- Two a year, one on each side of a display robot's chest, carry a monitor on a sliding tray. Monitor and tray weigh about 7 kg.
- The track falls 18° toward the back, where the tray goes in and out.
- Datum: the middle of the track, measured along the slope.
- Posts: M4 fixings at ±173.5 mm, 10 mm above the tray's top. The posts' inner faces are 300 mm apart.
- Tray: 2 mm sheet, 294 mm wide and 330 mm long from its front shoulders to its back edge. Ahead of the shoulders it narrows to 256 mm.
- The tray must stop at the front, and must not slide out at the back when its locking screws are removed. Its back edge can be lifted slightly.
- Locking: one M4 screw a side through the tray, 149 mm behind the middle and 11 mm in from the post.

An angle does both jobs: one leg bolts to the posts and the other is the track. I take aluminium angle, 20 × 25 × 2 mm, sawn to 358 mm, which leaves 5.5 mm beyond each post screw.

Half the weight is about 35 N. Placed at mid-span it gives 35 × 347 / 4 = 3.0 N m, and the upright leg alone carries that at 15 MPa. The 20 mm ledge leaves 260 mm between the rails, so the tray's 256 mm nose passes with 2 mm a side.

Holes for press-in M4 nuts lie 10 and 30 mm from each end, 11 mm in from the post. Screws in the end pair stand up as front stop and rear catch, and the tray is lifted over the catch. The nut 30 mm from the rear end takes the locking screw. Drilling both ends alike leaves one nut hole spare but makes left and right rails the same piece.

CAD program (CadQuery, mm):

```python
"""Monitor rail. An angle along z, the same at both ends, so that it suits either side; the tray lies on its leg along x."""

import math
import cadquery as cq

SIDES = (1, -1)  # the rail's two ends, along z
CLEAR = {3: 3.4, 4: 4.5, 5: 5.5, 6: 6.6, 10: 11}  # clearance holes
CLINCH = {3: (4.2, 6.3, 1.5), 4: (5.4, 7.9, 2)}  # self-clinching nuts: hole, body, height
POST_Y = (-115, 215)
BRACKET_T = 2  # thickness of the tray's sheet
MONITOR_FOOT = (0, -215, 331)
MONITOR_TILT = 18
RAIL_W, RAIL_H, RAIL_T, RAIL_SCREW_Z, RAIL_END = 20, 25, 2, 10, 5.5  # the tray slides on two angles
RAIL_HOLE_IN = 11
RAIL_STOP_AT = 10
RAIL_LOCK_AT = 30


def polar(radius, degrees):
    return radius * math.cos(math.radians(degrees)), radius * math.sin(math.radians(degrees))


RAIL_SCREW_Y = [(y - MONITOR_FOOT[1] - polar(RAIL_SCREW_Z, MONITOR_TILT)[1]) / polar(1, MONITOR_TILT)[0] for y in POST_Y]
RAIL_L, RAIL_Y = round(RAIL_SCREW_Y[1] - RAIL_SCREW_Y[0] + 2 * RAIL_END), sum(RAIL_SCREW_Y) / 2

RAIL_HOLES = [(RAIL_HOLE_IN, s * (RAIL_L / 2 - end)) for s in SIDES for end in (RAIL_STOP_AT, RAIL_LOCK_AT)]
RAIL_FIXINGS = [(RAIL_T + BRACKET_T + RAIL_SCREW_Z, y - RAIL_Y) for y in RAIL_SCREW_Y]

rail = (
    cq.Workplane("XY")
    .polyline([(0, 0), (RAIL_W, 0), (RAIL_W, RAIL_T), (RAIL_T, RAIL_T), (RAIL_T, RAIL_H), (0, RAIL_H)])
    .close()
    .extrude(RAIL_L / 2, both=True)
    .copyWorkplane(cq.Workplane("YZ"))
    .pushPoints(RAIL_FIXINGS)
    .circle(CLEAR[4] / 2)
    .cutBlind(RAIL_T)
    .copyWorkplane(cq.Workplane("XZ"))
    .pushPoints(RAIL_HOLES)
    .circle(CLINCH[4][0] / 2)
    .cutBlind(-RAIL_T)
)

result = rail
```
